- Joins a desktop robot arm's hollow base to the bench and closes it from below.
- Datum: the arm's upright axis; x points forward, y sideways.
- Bench: four M5 bolts at x = 30 and -40, y = ±35 mm. The plate lies flat on the bench.
- Base body: stands on top. Its column is round, 74 mm across, on the upright axis; behind it a bulge 61 mm wide runs back to x = -53. It has M3 threads at (33, 0), (0, ±33) and (-40, ±26.5).
- A braking resistor, 20.7 × 15.8 mm and 4.8 mm thick, lies on top with its M3 × 8 screw at (2, -14). It gives off up to 92 W in bursts.
- Load: a tipping moment of up to 40 N m, in any direction.
- Bench space: 110 by 90 mm at most.
- Indoors; 1,500 a year.

A flat plate does this job, so I cut it by laser from 4 mm aluminium 6061 and drill it in a jig. Aluminium also spreads the resistor's heat.

The outline is 95 by 80 mm with 4 mm corners. It takes in the bench bolts, which stand outside the body where a key can reach them. The rear two are only 4.5 mm from the body's wall, so the bolts must be socket head screws, 8.5 mm across the head, without washers.

Nothing may stand out below, so the five body screws are countersunk from underneath, 6.9 mm across. The worst pull on one of them comes from tipping sideways: about 40 / 0.070 = 570 N if a single side screw took it all, which an M3 holds.

The resistor's screw has its own thread through the plate. The screw engages 3.2 mm of it, about six turns, so no nut is needed under the foot.

The part in build123d (millimetres):

```python
"""Foot plate."""

from collections import namedtuple
from build123d import *

PITCH = {2: 0.4, 2.5: 0.45, 3: 0.5, 4: 0.7, 5: 0.8, 12: 0.75}
CLEAR = {2: 2.2, 2.5: 2.7, 3: 3.4, 4: 4.5, 5: 5.5}
FOOT_L, FOOT_W, FOOT_T, FOOT_FRONT, FOOT_CORNER = 95, 80, 4, 40, 4
FIXINGS = [(x, y) for x in (30, -40) for y in (35, -35)]           # four M5 on a 70 square
FOOT_SCREWS = [(33, 0), (0, 33), (0, -33), (-40, 26.5), (-40, -26.5)]
RESISTOR_AT = (2, -14)


def outline(points, radius=0, plane=Plane.XY, inset=0):
    """A polygon, drawn in by inset, with its corners rounded."""
    with BuildSketch() as sketch:
        Polygon(*points, align=None)
        if inset:
            offset(amount=-inset, kind=Kind.INTERSECTION)
        if radius:
            fillet(sketch.vertices(), radius)
    face = sketch.face()
    return plane * (face if face.normal_at().Z > 0 else -face)


def section(points):
    """The half section (r, z) of a round piece."""
    return outline(points, plane=Plane.XZ)


Bore = namedtuple("Bore", "at along d depth tap thread sink ream flat", defaults=(0, 0, 0, 0, False))
UP = (0, 0, 1)


def tapped(at, along, size, length, through=False):
    drill = round(size - PITCH[size], 2 if size < 4 else 1)
    return Bore(at, along, drill, length + (4 if through else 2) * PITCH[size] + 0.3 * drill, size, length + 2 * PITCH[size] * through)


def passing(at, along, d, length, sink=0):
    return Bore(at, along, d, length + 0.3 * d + 0.5, sink=sink)


def drill(bores):
    """Cuts the holes out of the piece that is being built."""
    tools = []
    for b in bores:
        r = (b.ream or b.d) / 2
        wall = [(b.tap / 2, b.thread), (r, b.thread)] if b.tap else []
        top = b.tap / 2 or r
        mouth = [(b.sink / 2, 0), (top, b.sink / 2 - top)] if b.sink else []
        start = b.sink / 2 or top
        profile = [(0, -1), (start, -1), *mouth, *wall, (r, b.depth - 0.6 * r * (not b.flat)), (0, b.depth)]
        tools.append(Plane(b.at, z_dir=b.along) * Solid.revolve(section(profile), 360, Axis.Z))
    add(tools, mode=Mode.SUBTRACT)


FOOT_HOLES = [*(passing((x, y, 0), UP, CLEAR[3], FOOT_T, sink=6.9) for x, y in FOOT_SCREWS), tapped((*RESISTOR_AT, 0), UP, 3, FOOT_T, True)]

with BuildPart() as part:
    with BuildSketch():
        with Locations((FOOT_FRONT - FOOT_L / 2, 0)):
            RectangleRounded(FOOT_L, FOOT_W, FOOT_CORNER)
        with Locations(*FIXINGS):
            Circle(CLEAR[5] / 2, mode=Mode.SUBTRACT)
    extrude(amount=FOOT_T)
    drill(FOOT_HOLES)

result = part.part
```
